A motor's power receptacle has to stand clear of its housing, with room for the leads below. Please design the piece between them, 20,000 a year.

Datum is the housing's flat top. Four M3 threads there form a 29.4 mm square and run through the wall into the motor. A flat rubber gasket, 40 mm square and 1 mm thick, lies on it and should be squeezed to 0.8 mm; it has 5.8 mm holes round the screws. The earth path to the housing must be metal to metal.

The receptacle has a 38.1 mm square flange with 3.4 mm holes on the same square, and its own gasket, 0.8 mm when squeezed. Its 27 mm tail and solder cups reach 8.5 mm below the flange. Six leads are soldered with the receptacle lifted out, then fold away in half a turn of slack, which takes about 17 mm of height under the cups. The receptacle stands 22 mm high and may reach 60 mm above the housing. Water jets must stay out.

The slack sets the height. At 25.3 mm, plus 0.8 mm of gasket, the cups end 25.3 + 0.8 - 8.5 = 17.6 mm above the housing, and the receptacle's top comes to 48.1 mm.

The piece is a hollow box 40 mm square, die-cast in A380 with walls from 3 mm and draft inside and out, then faced at both ends. At the top it is still 39.3 mm wide, so the receptacle's flange is supported all round. A hole that tapers from 29 to 28.7 mm passes the tail.

Four corner bosses carry 3.4 mm through holes, so one set of long screws clamps receptacle, pedestal and housing together. Water can creep under their heads and down these holes, past both gaskets, and the threads lead into the motor: the screws must go in with thread-locking sealant. Under each boss a 5.6 mm pad stands 0.8 mm below the foot. The pads pass through the gasket's holes and meet the housing: they limit the squeeze and, with the paint masked off both faces, carry the pedestal's earth path. The receptacle's metal shell stands on rubber, so its own path runs through the screws: its flange must be bare of paint under their heads, and the motor's earth test must include the shell, since the threads carry sealant.

CAD program (CadQuery, mm):

```python
"""Pedestal."""

import cadquery as cq

STOCK = 0.6  # on die castings, where they are machined
DRAFT, CORE_DRAFT = 1.5, 3
GASKET_GAP = 0.8
PEDESTAL_W, PEDESTAL_H, PEDESTAL_R, PEDESTAL_WALL, PEDESTAL_DRAFT = 40, 25.3, 4, 3, 0.8
PEDESTAL_BOSS_D = 7.4
PEDESTAL_PAD_D = 5.6
MS_PITCH = 29.4
MS_HOLE = 3.4
MS_CUTOUT = 29


def pedestal_room(width, boss):
    """The square room in the pedestal, between its four corner bosses."""
    inner = (MS_PITCH - boss) / 2
    return (
        cq.Sketch()
        .rect(width, 2 * inner)
        .rect(2 * inner, width)
        .clean()
        .vertices(">X or <X or >Y or <Y")
        .fillet(1)
        .reset()
        .vertices(cq.selectors.BoxSelector((-inner - 1, -inner - 1, -1), (inner + 1, inner + 1, 1)))
        .fillet(boss / 2)
        .reset()
    )


def pedestal_casting():
    outline = cq.Sketch().rect(PEDESTAL_W, PEDESTAL_W).vertices().fillet(PEDESTAL_R).reset()
    body = (
        cq.Workplane("XY", origin=(0, 0, -STOCK))
        .placeSketch(outline)
        .extrude(PEDESTAL_H + 2 * STOCK, taper=PEDESTAL_DRAFT)
    )
    room = (
        cq.Workplane("XY", origin=(0, 0, -STOCK))
        .placeSketch(pedestal_room(PEDESTAL_W - 2 * PEDESTAL_WALL, PEDESTAL_BOSS_D))
        .extrude(PEDESTAL_H + STOCK - PEDESTAL_WALL, taper=DRAFT)
    )
    cutout = (
        cq.Workplane("XY", origin=(0, 0, PEDESTAL_H - PEDESTAL_WALL))
        .circle(MS_CUTOUT / 2)
        .extrude(PEDESTAL_WALL + STOCK, taper=CORE_DRAFT)
    )
    return body.cut(room).cut(cutout)


machined = cq.Workplane("XY").box(2 * PEDESTAL_W, 2 * PEDESTAL_W, PEDESTAL_H, centered=(True, True, False))
gasket_gap = (
    cq.Workplane("XY")
    .rect(2 * PEDESTAL_W, 2 * PEDESTAL_W)
    .rarray(MS_PITCH, MS_PITCH, 2, 2)
    .circle(PEDESTAL_PAD_D / 2)
    .extrude(GASKET_GAP)
)
bolt_holes = (
    cq.Workplane("XY")
    .rarray(MS_PITCH, MS_PITCH, 2, 2)
    .circle(MS_HOLE / 2)
    .extrude(PEDESTAL_H)
)

result = pedestal_casting().intersect(machined).cut(gasket_gap).cut(bolt_holes)
```
